Outermost board of a dished shower seat, left and right: 4,000 a year. It carries up to 1,500 N and holds the seat down against 600 N at a bolt.

Origin at mid-length on the tenon axis; y along the board, x outwards, z up, all level. The board lies tilted, outer edge up, by 3.35 degrees.
- Teak rails 24 thick, inner faces at y = ±130.5, with round-ended mortises 32 x 8, 26 deep, and a 2 mm lead-in. Tops flush.
- The rails end at x = 27.2 with upright faces, and this board's outer edge lines up with them.
- The next slat's edge is 37.5 inwards; keep a drain gap of 10 to 13.
- Two 8 mm rods at y = ±90.5, 14 below the top face, end 14.7 inside the inner edge.
- Spacers, 20 wide, level tops at z = -10.5, centred at x = 1.2, from y = ±50 outwards.
- Upright M6 bolts at y = ±100 on the spacers' centreline, into inserts 10 across and 15 long.

Daily soap and water.

This board closes the seat's edge and anchors its bolts. It is teak, 24 mm thick and about 53 mm wide, which leaves an 11.5 mm gap to the next slat. The outer edge is bevelled so that it stands upright in the tilted board. With the spacers beneath, the free span is only 100 mm, and 1,500 N gives about 8 MPa.

A groove 20.6 mm wide runs along the underside. Its floor is level although the board tilts, so the spacers bear flat, and 0.3 mm on each side lets the wood move. The bevel and groove are moulded in the strip before it is crosscut.

The rod holes are blind, 8.3 mm across and 15 mm deep, so no rod shows outside. The insert holes are 8 mm across and 17 mm deep, and leave about 3 mm of wood under the seat's face. The 31.8 x 7.8 x 25 mm tenons see up to 600 x 30.5 / 290 mm³ = 63 MPa.

CAD program (CadQuery, mm):

```python
"""Seat side. The outermost board of the seat, with blind holes for the rods and a groove that keys it to the spacers.

Drawn flat, in the board's own axes. In the seat it is turned 3.35 degrees about y at the origin, outer edge (+x) up.
"""

from math import cos, degrees, radians, sin, tan
import cadquery as cq

SEAT_W, SEAT_D, SEAT_T = 500, 345, 24
DISH_R = 3800
RAIL_W = 42
EDGE_R = 2
SLATS, SLAT_W, GAP, EASE_R = 6, 52, 11.5, 1
SEAT_TENON = (32, 8, 25)  # wide, thick, long
ROD_DROP = 14
ROD_INSET = 40
ROD_HOLE = 8.3
ROD_SOCKET = 15
OVERHANG = 4
LEG = 44
PLAY = 0.2
ROOT_R = 2
SPACER_W = 20
SPACER_T = 8
HOUSING_PLAY = 0.3
BOLT_Y = 100
INSERT_HOLE = 8
INSERT_DEPTH = 17
PITCH = SLAT_W + GAP
SLAT_L = SEAT_D - 2 * RAIL_W
SIDE_AT = (SLATS + 1) / 2 * PITCH
SIDE_TILT = degrees(SIDE_AT / DISH_R)
MID_R = DISH_R + SEAT_T / 2
ROD_Y = SLAT_L / 2 - ROD_INSET
ROD_Z = SEAT_T / 2 - ROD_DROP
LEG_X = (SEAT_W - LEG) / 2 - OVERHANG
SIDE_X = MID_R * sin(radians(SIDE_TILT))
HOUSING_Z = SPACER_T - SEAT_T / 2  # the groove's level floor, from mid-thickness at the dish's lowest point


def on_dish(along):
    """The middle of the seat's thickness, so far along the dish from its lowest point."""
    turn = cq.Location((0, 0, 0), (0, 1, 0), -degrees(along / DISH_R))
    return cq.Location((0, 0, MID_R)) * turn * cq.Location((0, 0, -MID_R))


def tenon(size):
    """On a patch of its shoulder, which sinks into the piece."""
    wide, thick, long = size
    return (
        cq.Workplane("XY", origin=(0, 0, -ROOT_R))
        .box(wide + 2 * ROOT_R, thick + 2 * ROOT_R, ROOT_R, centered=(True, True, False))
        .union(cq.Workplane("XY").slot2D(wide - PLAY, thick - PLAY).extrude(long))
        .edges(cq.selectors.BoxSelector((-wide / 2, -thick / 2, -1), (wide / 2, thick / 2, 1)))
        .fillet(ROOT_R)
    )


def drilled(d, depth):
    """A blind hole down from z = 0, with the drill's point."""
    return (
        cq.Workplane("XZ")
        .polyline([(0, 0), (0, -depth - d / 2 / tan(radians(59))), (d / 2, -depth), (d / 2, 0)])
        .close()
        .revolve(360, (0, 0, 0), (0, 1, 0))
        .val()
    )


def side_edge(z):
    """The outer edge of a seat side is bevelled, to stand upright in the seat."""
    return (SEAT_W / 2 - SIDE_X) / cos(radians(SIDE_TILT)) + z * tan(radians(SIDE_TILT))


def groove_floor(y):
    """On the level floor of a seat side's groove, facing down."""
    return on_dish(-SIDE_AT) * cq.Location((LEG_X, y, HOUSING_Z), (1, 0, 0), 180)


top = SEAT_T / 2
side = (
    cq.Workplane("XZ")
    .polyline([(-SLAT_W / 2, -top), (side_edge(-top), -top), (side_edge(top), top), (-SLAT_W / 2, top)])
    .close()
    .extrude(SLAT_L / 2, both=True)
    .edges("|Y and (not <X)")
    .fillet(EDGE_R)
    .edges("|Y and <X")
    .fillet(EASE_R)
)

groove = cq.Workplane("XY").box(
    SPACER_W + 2 * HOUSING_PLAY, SEAT_D, SPACER_T, centered=(True, True, False)
)
side = side.cut(groove.val().moved(groove_floor(0)))

end = tenon(SEAT_TENON).rotate((0, 0, 0), (1, 0, 0), 90).translate((0, -SLAT_L / 2, 0))
side = side.union(end).union(end.rotate((0, 0, 0), (0, 0, 1), 180))

for y in (-ROD_Y, ROD_Y):
    socket = cq.Location((-SLAT_W / 2, y, ROD_Z), (0, 1, 0), -90)
    side = side.cut(drilled(ROD_HOLE, ROD_SOCKET).moved(socket))
for y in (-BOLT_Y, BOLT_Y):
    side = side.cut(drilled(INSERT_HOLE, INSERT_DEPTH).moved(groove_floor(y)))

result = side
```
